Design the sleeve that guides a sliding plate on an upright post, 20 mm in diameter. Heights are from the plate's underside, up positive.

The plate is 8 thick, with a 35 mm hole round the post and four M5 threads on a 46 circle, open below. The post runs in bought ball bushings, 20 × 28 × 30. Its collar, 32 across, has its underside at +44; its end cap, 26 across, has its top at −62. Your sleeve is to meet them as the stops, after 12 mm of travel up and 10 down. A coil spring, 36 inside, stands on the plate round the post and needs centring.

The tyres pull at floor level, 133 below the plate's underside, with 175 N per post. The slide must not bind under that. It runs indoors in dust. Each vehicle has two, so 300 a year.

The two stops and the travels fix the length: from −52 to +32, or 84. I use all of it to spread the bearings, because the pull acts far below them. Two ball bushings with 51 between their middles leave 175 N × 149/51 = 511 N on the lower one. Set end to end, 30 apart, they would see far more.

The outside is 34, which leaves a 3 mm wall round the 28 mm seat and centres the spring. It has a gap of 0.5 all round in the plate's hole. A 55 mm flange, 6 thick, bears on the plate from below, with 5.5 mm holes so that the sleeve can line up before its screws are tightened. They set the float: 0.25 all round the M5 screws.

A 2 mm lip with a 21 mm bore closes the foot. It holds the bushings and meets the end cap. The seat opens upward, so a lathe cuts it and the flange's upper face in one chucking, and they come out square. S235, blackened.

The part in build123d (millimetres):

```python
"""Post bush. Holds two ball bushings, 51 apart, and centres the spring; its ends meet the post's collar and end cap. z from the floor.
It floats in the carrier until its screws are tightened, and so lines up with its post."""

import math
from build123d import *

RAIL_TOP = 174
SLAB = 8
BALL_BUSHING = (20, 28, 30)  # KH2030
POST_D = BALL_BUSHING[0]
POST_COLLAR = 5
RISE = 12
CARRIER_Z = 133
BRIDGE_Z = RAIL_TOP + SLAB
BUSH_D, BUSH_LONG, BUSH_LIP, BUSH_FLANGE_D, BUSH_FLANGE, BUSH_PCD = 34, 84, 2, 55, 6, 46
BUSH_TOP = BRIDGE_Z - POST_COLLAR - RISE
BUSH_FOOT = BUSH_TOP - BUSH_LONG
CLEAR = {3: 3.4, 4: 4.5, 5: 5.5, 6: 6.6, 8: 9, 10: 11}
LEAD_IN = 0.5
RING_FIT = 0.02


def polar(radius, degrees):
    return radius * math.cos(math.radians(degrees)), radius * math.sin(math.radians(degrees))


def circle_of(pcd, count, start=0):
    return [polar(pcd / 2, start + k * 360 / count) for k in range(count)]


def half_section(*corners):
    """Half section of a round piece: corners (diameter, z), or (diameter, z, chamfer)."""
    spots = [Vector(c[0] / 2, c[1]) for c in corners]
    points = []
    for k, (corner, spot) in enumerate(zip(corners, spots)):
        neighbours = (spots[k - 1], spots[(k + 1) % len(spots)])
        points += [spot + (n - spot).normalized() * corner[2] for n in neighbours] if len(corner) > 2 else [spot]
    with BuildSketch(Plane.XZ) as section:
        Polygon(*points, align=None)
    return section.sketch


def holes(plane, points, d, depth):
    with Locations(*[plane.location * Pos(*p) for p in points]):
        Hole(d / 2, depth)


seat, lip, flange = BALL_BUSHING[1] - RING_FIT, BUSH_FOOT + BUSH_LIP, CARRIER_Z - BUSH_FLANGE
with BuildPart() as bush:
    revolve(half_section((POST_D + 1, BUSH_FOOT), (BUSH_D, BUSH_FOOT, 0.5), (BUSH_D, flange), (BUSH_FLANGE_D, flange, 0.5), (BUSH_FLANGE_D, CARRIER_Z, 0.5), (BUSH_D, CARRIER_Z),
                         (BUSH_D, BUSH_TOP, 0.5), (seat, BUSH_TOP, LEAD_IN), (seat, lip), (POST_D + 1, lip)))
    holes(Plane.XY.offset(CARRIER_Z), circle_of(BUSH_PCD, 4, 45), CLEAR[5], BUSH_FLANGE)

result = bush.part
```
